Air at up to 8 bar drives this piston up and down a blind 40 mm bore, and it must swing three gripper jaws together through 8.7 mm of stroke. Measured from the bore's floor, the upper stop, 16 mm across, is at 68.2; the bore's wall is open to the room between 27 and 54 and widens above 65.5; and the jaws end in hardened round heads, 9.98 in diameter and 9.96 wide, 120 degrees apart, whose centres rise from 37.3 to 46 while moving between 15.6 and 11.6 mm from the axis, each pushing with up to 419 N. It also carries two seals 40 x 31 x 3 and a split ring magnet 39 x 31 x 5 that is sensed below the openings, runs in grease with under 0.03 mm of play at the heads, and is needed 400 times a year.

The length follows from the stops: 68.2 - 8.7 = 59.5 mm. The jaws' heads lie in one groove round the waist, so the piston may turn freely. Its root is 12 mm across, which leaves about 0.7 mm to the heads at their innermost.

Each head presses along a line with about 410 MPa at 419 N, so the piston is 7075-T6, hard anodised. The waist is cut 10.02 wide, the coat closes it by 0.025, and finished waists are gauged and sorted.

The lower seal's lip stays 0.8 mm below the wall's openings at the top of the stroke; the upper one's stays 0.4 mm above them at the bottom. The magnet sits below the lower seal. A land about 11 mm long above the waist, one of 14 mm below it and another at the foot guide the piston, and the crown is relieved to 39.6 mm.

It is turned from bar, with lands, grooves and waist in one holding so that they run true. A pocket 24 x 25 mm saves about 32 g.

The model, in CadQuery:

```python
"""Piston."""

import cadquery as cq

LEAD_IN, EDGE = 0.5, 0.3  # chamfers where a piece enters, and on other edges
RAMP = 1.5
PISTON_D, PISTON_L = 39.9, 59.5  # the lands at its foot and on both sides of the waist guide it
WAIST_D, WAIST_W, WAIST_Z, WAIST_R = 12, 10.02, 37.3, 1  # the anodising closes it by 0.025
SEAL_GROOVE_D, SEAL_GROOVE_W, SEAL_GROOVE_Z = 31, 3.2, (15, 53.7)
MAGNET_GROOVE_D, MAGNET_GROOVE_W, MAGNET_GROOVE_Z = 31, 5.1, 8
POCKET_D, POCKET_DEPTH = 24, 25
CROWN_D = 39.6  # above the upper seal: stays clear of that seal's track


def groove_ring(outer_d, root_d, z, width, root_r=0):
    """The ring that cuts an outside groove with broken edges, from z up."""
    r, root = outer_d / 2, root_d / 2
    section = cq.Sketch().polygon([
        (root, z), (r - EDGE, z), (r + EDGE, z - 2 * EDGE),
        (r + EDGE, z + width + 2 * EDGE), (r - EDGE, z + width), (root, z + width), (root, z),
    ])
    if root_r:
        section = section.vertices("<X").fillet(root_r).reset()
    return cq.Workplane("XZ").placeSketch(section).revolve(360, (0, 0, 0), (0, 1, 0))


CROWN_Z = SEAL_GROOVE_Z[1] + SEAL_GROOVE_W / 2
PISTON_OUTSIDE = [
    (PISTON_D / 2 - LEAD_IN, 0), (PISTON_D / 2, RAMP), (PISTON_D / 2, CROWN_Z),
    (CROWN_D / 2, CROWN_Z), (CROWN_D / 2, PISTON_L - LEAD_IN), (CROWN_D / 2 - LEAD_IN, PISTON_L),
]
PISTON_GROOVES = [
    (MAGNET_GROOVE_D, MAGNET_GROOVE_Z, MAGNET_GROOVE_W), (SEAL_GROOVE_D, SEAL_GROOVE_Z[0], SEAL_GROOVE_W),
    (WAIST_D, WAIST_Z - WAIST_W / 2, WAIST_W, WAIST_R), (SEAL_GROOVE_D, SEAL_GROOVE_Z[1], SEAL_GROOVE_W),
]

piston = (
    cq.Workplane("XZ")
    .polyline([(0, 0), *PISTON_OUTSIDE, (0, PISTON_L)])
    .close()
    .revolve(360, (0, 0, 0), (0, 1, 0))
)
for groove in PISTON_GROOVES:
    piston = piston.cut(groove_ring(PISTON_D, *groove))
piston = piston.cut(cq.Workplane("XY").circle(POCKET_D / 2).extrude(POCKET_DEPTH))

result = piston
```
